A worm turning at 3,600 rpm has to drive a toy car's axle at 86 rpm through this gear, in one step and without lubricant. The nylon worm has one start, module 0.5, a 20° pressure angle and a 5 mm outside diameter; its axis crosses 12.6 mm from the axle, and play moves this between 12.53 and 12.87 mm. Measured along the axle from the worm's axis, a thrust washer 5 mm across begins 3.4 mm outboard and must be backed up, and a bearing begins 9.2 mm inboard. The gear passes through a 3 mm wide slot centred on the worm, and the floor is 13.3 mm below the axle. The 2 mm axle has a knurl, 2.06 mm over its crests, from 3.4 mm outboard to 0.75 mm inboard. At stall the tooth load is 5.6 N. Yearly need: 200,000.

The speeds call for 3,600 / 86 = 42 teeth on a single-start worm. At module 0.5 that makes a gear 22 mm across, 2.3 mm clear of the floor.

The disc is 1.5 mm thick and has 0.75 mm on each side in the slot. With a Lewis factor of 0.39, the stall load gives 5.6 / (1.5 × 0.5 × 0.39) = 19 MPa, or about 22 MPa after the teeth are thinned by 0.06 mm for backlash. That spreads the load over the whole width, but a straight tooth meets the worm's slanting thread near one edge. With half the width bearing, the stress doubles to about 45 MPa. Moulded acetal yields at about 60 MPa and runs dry on nylon.

A 5 mm hub, 2.65 mm long, reaches the thrust washer and lengthens the grip. The 1.9 mm bore holds the knurl through hub and disc. A 10-tooth pinion, 3 mm long, stands idle on the other face. Its bore opens to 2.1 mm, so its thin wall is not stretched by the axle. The mould is gated on the pinion's end, away from the working teeth.

The part in CadQuery (millimetres):

```python
"""Gear. The disc stands on z = 0, with the pinion above it and the hub below.

Z runs along the axle and points inboard; z = 0 lies 0.75 outboard of the worm's axis.
AXLE_END and the names in _Y count from the car's centre line, and the worm's axis is at DRIVE_Y.
The sleeves are the axle's two bearings, one on each side of the gear; the spacer is the thrust washer.
"""

from math import acos, cos, degrees, hypot, pi, radians, sin, tan
import cadquery as cq

DRAFT = 1.0
WHEEL_HUB_L = 4.7
SHAFT_D = 2
AXLE_END = 33.5
PUSH_BORE = SHAFT_D - 0.1  # the usual bore of plastic gears for a 2 mm shaft; a fine straight knurl on the axle or the motor's shaft, 2.06 over its crests, takes the torque
LEAD_IN = 0.3
SLEEVE_L = 5
SLEEVE_Y = (6.3, 26.1)
SPACER_T = 2
END_FLOAT = AXLE_END - WHEEL_HUB_L - SLEEVE_Y[1] - SLEEVE_L / 2  # on each side of the outer sleeve; the gear is pushed up to a 0.4 feeler
COLLAR_Y = SLEEVE_Y[1] - SLEEVE_L / 2 - END_FLOAT
MODULE, PRESSURE_ANGLE = 0.5, 20
THINNING = 0.06  # off the gear's teeth and off the worm's thread, for backlash and for straight teeth on a 7 degree lead
GEAR_TEETH, GEAR_T = 42, 1.5
PINION_TEETH, PINION_L, PINION_BORE = 10, 3, 2.1  # the pinion runs idle here, and its thin wall stands clear of the axle
DRIVE_Y = 18
GEAR_Y = DRIVE_Y + GEAR_T / 2
GEAR_HUB_D, GEAR_HUB_L = 5, COLLAR_Y - SPACER_T - GEAR_Y  # the hub grips the axle, and reaches the spacer


def polar(radius, angle):
    return (radius * cos(radians(angle)), radius * sin(radians(angle)))


def turned(points):
    """Revolves an outline of (radius, z) about Z."""
    return cq.Workplane("XZ").polyline(points).close().revolve(360, (0, 0), (0, 1))


def push_bore(mouth, *rest):
    """The bore of a piece that is pushed on a shaft: a lead-in at z = mouth, then the (radius, z) of the rest."""
    r, way = PUSH_BORE / 2, 1 if rest[-1][1] > mouth else -1
    return turned([(0, mouth), (r + LEAD_IN / 2, mouth), (r, mouth + way * LEAD_IN), *rest, (0, rest[-1][1])])


def spur_outline(teeth):
    """Involute teeth, the first on +X; each flank is one arc through three points of the involute.

    The pinion's lowest point is below the base circle, and lies on a radius instead.
    """
    pitch_r = MODULE * teeth / 2
    base_r, tip_r, root_r = pitch_r * cos(radians(PRESSURE_ANGLE)), pitch_r + MODULE, pitch_r - 1.25 * MODULE

    def involute(r):
        angle = acos(min(base_r / r, 1))
        return tan(angle) - angle

    def flank(r, middle, way):
        return polar(r, middle + way * degrees((pi * MODULE / 2 - THINNING) / (2 * pitch_r) + involute(pitch_r) - involute(r)))

    step = 360 / teeth
    outline = cq.Workplane().moveTo(*flank(root_r, 0, -1))
    for middle in (k * step for k in range(teeth)):
        if middle > 0:
            outline = outline.lineTo(*flank(root_r, middle, -1))
        outline = (
            outline.threePointArc(flank(pitch_r, middle, -1), flank(tip_r, middle, -1))
            .lineTo(*flank(tip_r, middle, 1))
            .threePointArc(flank(pitch_r, middle, 1), flank(root_r, middle, 1))
        )
    wire = outline.close().val()
    roots = [v for v in wire.Vertices() if hypot(v.X, v.Y) < pitch_r]
    return cq.Sketch().face(wire.fillet2D(0.3 * MODULE, roots))


wheel, pinion = spur_outline(GEAR_TEETH), spur_outline(PINION_TEETH)
bore = push_bore(-GEAR_HUB_L, (PUSH_BORE / 2, GEAR_T), (PINION_BORE / 2, GEAR_T + LEAD_IN), (PINION_BORE / 2, GEAR_T + PINION_L))
hub_end_r = GEAR_HUB_D / 2 - GEAR_HUB_L * tan(radians(DRAFT))
hub = turned([(0, 0), (GEAR_HUB_D / 2, 0), (hub_end_r, -GEAR_HUB_L), (0, -GEAR_HUB_L)])

result = (
    cq.Workplane()
    .placeSketch(wheel)
    .extrude(GEAR_T)
    .union(cq.Workplane(origin=(0, 0, GEAR_T)).placeSketch(pinion).extrude(PINION_L))
    .union(hub)
    .edges(cq.selectors.BoxSelector((-1, -1, -0.01), (1, 1, 0.01)))
    .fillet(0.4)
    .cut(bore)
)
```
